A vehicle computer of 650 g, which contains an inertial sensor, and a control board of 80 x 70 mm must ride together on four rubber mounts in a closed bay. From the centre of the space, the mounts take M6 screws from above at 130 along and 60 across, both ways; the computer, 132 x 130 mm with a 5 mm foot, is centred 50 to one side with M5 screws at 58 along and 50 across, and the board is centred 70 to the other side on M3 studs 6 mm long at 35 and 30. The space is 320 x 235 mm, its underside cannot be reached once fitted, and 100 a year are needed.

The inertial sensor should move with one stiff body, so computer and board share a single flat plate on the mounts.

I cut it by laser from 6 mm 5052, 290 x 150 mm with 8 mm corners. At about 0.7 kg it roughly matches what it carries, which helps the soft mounts to work. Thinner sheet would need nuts below, where no hand reaches. In 6 mm the M5 screws get 5 mm of thread through the computer's foot, and the board's 6 mm studs use the full depth.

The mount holes, 6.6 mm, lie near the corners, outside both units. A driver therefore reaches all four screws with the shelf fully equipped. Between the computer's foot and the board there is 14 mm. The plate has no folds, and is left bare since the bay is dry.

The model, in CadQuery:

```python
"""Electronics shelf."""

import cadquery as cq

SIDES = (-1, 1)
CLEAR = {3: 3.4, 4: 4.5, 5: 5.5, 6: 6.6, 8: 9, 10: 11, 12: 13.5}  # ISO 273, medium
MOUNT_PITCH = 120
SHELF_RAIL_X = 130
UNIT_HOLE = 58
SHELF = (290, 150, 6)
SHELF_MOUNTS = [(a * SHELF_RAIL_X, b * MOUNT_PITCH / 2) for a in SIDES for b in SIDES]
COMPUTER_X, BOARD_X = 50, -70
BOARD_HOLES = [(x, y) for x in (-35, 35) for y in (-30, 30)]
UNITS = {
    "Motor controller": (130, 45, (-50, 50), {"CAN": (-42, 0, 10), "sensors": (-27, 0, 12), "minus": (-10, 0, 16), "plus": (10, 0, 16), "phases": (36, 0, 22)}),
    "Distribution block": (56, 40, (0,), {"feed": (38, -19, 16), "trunk plus": (38, 0, 16), "trunk minus": (-38, 0, 16), "brakes": (24, -20, 8),
                                          **{(name, s): (x, s * y, d) for name, x, y, d in (("plus", 10, 14, 14), ("minus", -10, 14, 14), ("pack", -38, 18, 16), ("small", -24, 9, 9)) for s in SIDES}}),
    "Contactor": (70, 52, (0,), {"in": (36, 10, 18), "tap": (36, -18, 10), "out": (-36, 10, 18), "coils": (-36, -18, 12)}),
    "Fuse": (36, 36, (0,), {"out": (36, -8, 15), "charge": (36, 10, 9), **{("in", s): (-36, s * 8, 14) for s in SIDES}}),
    "Converter": (70, 32, (0,), {"plus": (36, 0, 10), "minus": (-24, -15, 10), "12 V": (-38, 15, 12), "trunk": (0, 15, 12)}),
    "Brake relay": (28, 36, (0,), {"supply": (-10, 0, 9), "harness": (-36, 0, 12)}),
    "Brake chopper": (70, 40, (0,), {"plus": (36, 10, 14), "minus": (-24, -4, 14), "CAN": (-38, -20, 12), **{("resistor", k): (-38, 8 + 16 * k, 10) for k in range(2)}}),
    "Network switch": (50, 28, (0,), {name: (18 * (k - 2), -14, 12) for k, name in enumerate(("supply", "trunk", "camera", -1, 1))}),
    "Computer": (130, 45, (-50, 50), {"harness": (-35, -45, 16), "camera": (-35, 10, 14), "terminal": (-35, 45, 14), "network": (0, -45, 14)}),
    "Radio": (65, 28, (0,), {s: (s * 30, 0, 12) for s in SIDES}),
    "Signal junction": (50, 25, (0,), {(column, row): (14 * column, 12 * row, 12) for column in range(-3, 4) for row in SIDES}),
}


def plate(length, width, thickness, holes=(), radius=3):
    """A flat piece about the z axis. holes: (points, diameter)."""
    part = cq.Workplane("XY").rect(length, width).extrude(thickness).edges("|Z").fillet(radius)
    for points, diameter in holes:
        part = part.faces(">Z").workplane(origin=(0, 0, thickness)).pushPoints(points).hole(diameter)
    return part


def unit_screws(name, x=0, y=0):
    return [(x + s * UNIT_HOLE, y + row) for s in SIDES for row in UNITS[name][2]]


result = plate(*SHELF, [(SHELF_MOUNTS, CLEAR[6]), (unit_screws('Computer', COMPUTER_X), 5), ([(BOARD_X + x, y) for x, y in BOARD_HOLES], 3)], 8)
```
